Beside the sliding stage of a wafer machine lies a fixed strip that covers the works below and carries the foot of a side screen. Measure inward from the machine's outer side, forward from the rear wall, and up from the strip's underside (mm).

- Rear wall: M4 clearance holes 17.5 and 35.5 in, 7.5 up; their screws reach 12 into the strip.
- Front support: a pillar 14 across, 14.5 in and 287 forward; its M5 screw rises 7 into the strip.
- Screen: M3 screws enter the outer side 28 and 278 forward, 7.5 up, 8 deep. The screen weighs 0.8 kg and hangs on four such screws.
- Cabinet below: its front is 305 forward, with a corner of radius 12; the strip lies flush with it.
- The stage's edge runs 46.5 in.
- A moving cable chain passes 4.3 below.
- Wiped with isopropanol, with a hand's push of 20 N.
- 60 a year.

A solid strip of 6061 aluminium, milled from plate and anodised black, gives a closed top that wipes clean. All its threads are blind and enter from below, behind or the side.

It is 44.5 mm wide, which leaves 2 mm to the stage. The 15 mm thickness comes from the threads: an M4 in the middle of the rear edge keeps 5.5 mm above and below, and the M5 from the pillar, drilled 10.6 mm deep, keeps 4.4 mm under the top face.

Strength is no issue. A 20 N push midway over the 287 mm span makes 1.4 N m, or about 1 MPa in this section, so the strip stays well clear of the chain. The outer front corner has the cabinet's 12 mm radius, so that the two read as one edge.

A hand that wipes the strip runs along its top edges, and could cut itself on them if they were left sharp. Those at the front and both sides therefore have a 0.5 mm chamfer, which also follows the round corner. The rear one lies against the wall and stays square, so that no groove gathers dirt there.

CAD program (build123d, mm):

```python
"""Right deck."""

from build123d import *

DOWN = (0, 0, -1)
REAR = (0, 1, 0)
RIGHT = (1, 0, 0)
BELOW = (Align.CENTER, Align.CENTER, Align.MAX)
PITCH = {2: 0.4, 3: 0.5, 4: 0.7, 5: 0.8, 6: 1, 8: 1.25}
HALF = 152.5
DEPTH = 305
CORNER_R = 12
DECK_T = 15
DECK_IN = 108
SPACER_X = 138
SPACER_Y = -287
DECK_SCREW_X = (117, 135)
STANDOFF_Y = (-278, -28)
EDGE = 0.5  # chamfer on edges that a hand meets


def on(way, points):
    """Places on a face that looks along way."""
    return [Plane(origin=point, z_dir=way).location for point in points]


def span(u0, u1, v0, v1, radius=0, mode=Mode.ADD):
    """A rectangle between its edges, in the open sketch."""
    with Locations(((u0 + u1) / 2, (v0 + v1) / 2)):
        if radius:
            RectangleRounded(abs(u1 - u0), abs(v1 - v0), radius, mode=mode)
        else:
            Rectangle(abs(u1 - u0), abs(v1 - v0), mode=mode)


def bored(places, d, depth):
    with Locations(*places):
        Cylinder(d / 2, depth, align=BELOW, mode=Mode.SUBTRACT)


def tapped(places, m, depth):
    """A blind thread, drilled two pitches deeper."""
    bored(places, m, depth)
    bored(places, m - PITCH[m], depth + 2 * PITCH[m])


with BuildPart() as deck:
    with BuildSketch() as outline:
        span(DECK_IN - HALF, 0, -DEPTH, 0)
        fillet(outline.vertices().group_by(Axis.Y)[0].sort_by(Axis.X)[-1], CORNER_R)
    extrude(amount=DECK_T)
    chamfer(deck.edges().group_by(Axis.Z)[-1].sort_by(Axis.Y)[:-1], EDGE)  # all but the rear one, which lies against the wall
    tapped(on(DOWN, [(SPACER_X - HALF, SPACER_Y)]), 5, 9)
    tapped(on(REAR, [(x - HALF, 0, DECK_T / 2) for x in DECK_SCREW_X]), 4, 13.5)
    tapped(on(RIGHT, [(0, y, DECK_T / 2) for y in STANDOFF_Y]), 3, 9.5)

result = deck.part
```
